Background: a drone's side arms fold for transport. This part is the fixed half of the fold. Datum: the end face where both halves meet, on the arm's axis.

- It joins a square tube of 41.275 mm with 1.2 mm walls, whose end lies 33 mm behind the face. M3 screws enter the tube's two upright sides 12 and 27 mm from its end.
- The moving half has a 46.2 mm round face and a lug 12 mm wide with a 6.2 mm end radius. The lug turns on an upright 6 x 24 mm pin, 8 mm behind the face and 16.5 mm off the axis.
- The arm swings 98° and must stop there.
- A locking sleeve screws on with an M49 x 1.5 thread, 18 to 28 mm behind the face. Ahead of that its bore is 46.5 mm.
- Two 5 mm leads and one 3 mm lead pass through in a 17 mm bush and need slack.
- The rotor lifts up to 194 N, 637 mm out.
- 400 a year, outdoors.

The rotor's lift gives 194 N x 670 mm = 130 N m where the part enters the square tube. I turn it from 6061-T6, because face, pilot and thread must run true to each other, then mill the rest.

A square spigot of 38.7 mm reaches 48 mm into the tube and is bonded there; four M3 screws are a second hold. Hollowed to 32.6 x 35.9 mm, it sees about 35 MPa.

The slot is 12.2 mm wide and 15.65 mm deep. At that depth the lug's flank lands on the floor at 98°, so the slot is also the stop. The face's edge beside the pin is rounded to 6.6 mm. The pin presses into 5.98 mm holes, and the sleeve covers its ends.

A pocket beside the slot gives the leads room for slack. Behind the thread, a 3 mm relief lets the tool run out before the collar.

The part in OpenSCAD (millimetres):

```openscad
// Side fork.

$fn = 96;
eps = 0.01;

SIDE_SWING = 98;
SPIGOT = 48;
PILOT_R = 23.1;
PILOT = 18;
COLLAR_X = -31;
FORK_SHOULDER = 33;
COLLAR_R = 26.5;
FOLD_THREAD = 49;  // M49 x 1.5: the sleeve's core of 47.5 passes over an O-ring on the moving half without touching it
THREAD_X = -28;
SPIGOT_FLATS = 38.7;  // bonded into the square tube with epoxy; the screws are a second hold
SPIGOT_POCKET = [32.6, 35.9];
SPIGOT_POCKET_R = 7.5;
LEAD_BORE = 17;
FORK_BORE = 32;
PIN_SEAT = 5.98;
PIN_LENGTH = 24;
PIN_BACK = 8;
PIN_OFFSET = 16.5;
PIN_SPOT = 10;
SLOT_WIDTH = 12.2;
SPIGOT_SCREWS = [-12, -27];
SCREW_D = 3;
SCREW_DEPTH = 4;
POCKET_FLOOR = -FORK_SHOULDER - 2;
BORE_FLOOR = -PILOT - 2;

// Closed profiles are points of (radius, place along the axis).
FORK_NOSE = [
    [PILOT_R - 0.6, 0], [PILOT_R, -0.6], [PILOT_R, -PILOT],
    [FOLD_THREAD / 2, -PILOT - 1], [FOLD_THREAD / 2, THREAD_X]
];
THREAD_RELIEF = [
    [FOLD_THREAD / 2 - 1.2, THREAD_X], [FOLD_THREAD / 2 - 1.2, COLLAR_X],
    [COLLAR_R, COLLAR_X]
];

// Where the spigot ends, and its lead-in.
end = -FORK_SHOULDER - SPIGOT;
tail = [[COLLAR_R, end + 1.5], [COLLAR_R - 1.5, end]];

// The lug's flank lands on the slot's floor when the arm is folded.
function slot_depth(swing) =
    round(100 * (PIN_BACK * (1 - cos(swing)) + (PILOT_R - PIN_OFFSET) * sin(swing))) / 100;

knuckle = PILOT_R - PIN_OFFSET;

// A profile drawn in (y, z), extruded along x between two places.
module along_x(from, to) {
    translate([from, 0, 0])
        rotate([90, 0, 90])
            linear_extrude(to - from)
                children();
}

module fork_body() {
    rotate([90, 0, 90])
        rotate_extrude()
            polygon(concat(
                [[LEAD_BORE / 2, 0]], FORK_NOSE, THREAD_RELIEF, tail,
                [[FORK_BORE / 2, end], [FORK_BORE / 2, BORE_FLOOR], [LEAD_BORE / 2, BORE_FLOOR]]
            ));
}

module spigot_cuts() {
    along_x(end - eps, -FORK_SHOULDER)
        difference() {
            circle(COLLAR_R + 5);
            square(SPIGOT_FLATS, center = true);
        }
    along_x(end - eps, POCKET_FLOOR)
        offset(r = SPIGOT_POCKET_R)
            square([for (s = SPIGOT_POCKET) s - 2 * SPIGOT_POCKET_R], center = true);
}

// room for the leads' slack, and the slot for the lug
module pocket() {
    along_x(-slot_depth(SIDE_SWING), eps) {
        offset(r = 5)
            offset(delta = -5)
                difference() {
                    circle(PILOT_R - 3.6);
                    translate([LEAD_BORE / 2, -FOLD_THREAD / 2])
                        square([PILOT_R, FOLD_THREAD]);
                }
        translate([0, -SLOT_WIDTH / 2])
            square([COLLAR_R, SLOT_WIDTH]);
    }
}

module knuckle_round() {
    translate([-knuckle, PIN_OFFSET, 0])
        linear_extrude(2 * COLLAR_R, center = true)
            difference() {
                square(2 * knuckle);
                circle(knuckle);
            }
}

module pin_hole() {
    translate([-PIN_BACK, PIN_OFFSET, 0]) {
        translate([0, 0, PIN_LENGTH / 2])
            cylinder(d = PIN_SPOT, h = PILOT_R);
        cylinder(d = PIN_SEAT, h = 2 * COLLAR_R, center = true);
    }
}

module fork_taps() {
    for (side = [-1, 1], x = SPIGOT_SCREWS)
        translate([x - FORK_SHOULDER, side * (SPIGOT_FLATS / 2 + eps), 0])
            rotate([side * 90, 0, 0])
                cylinder(d = SCREW_D, h = SCREW_DEPTH + eps);
}

difference() {
    fork_body();
    spigot_cuts();
    pocket();
    knuckle_round();
    pin_hole();
    fork_taps();
}
```
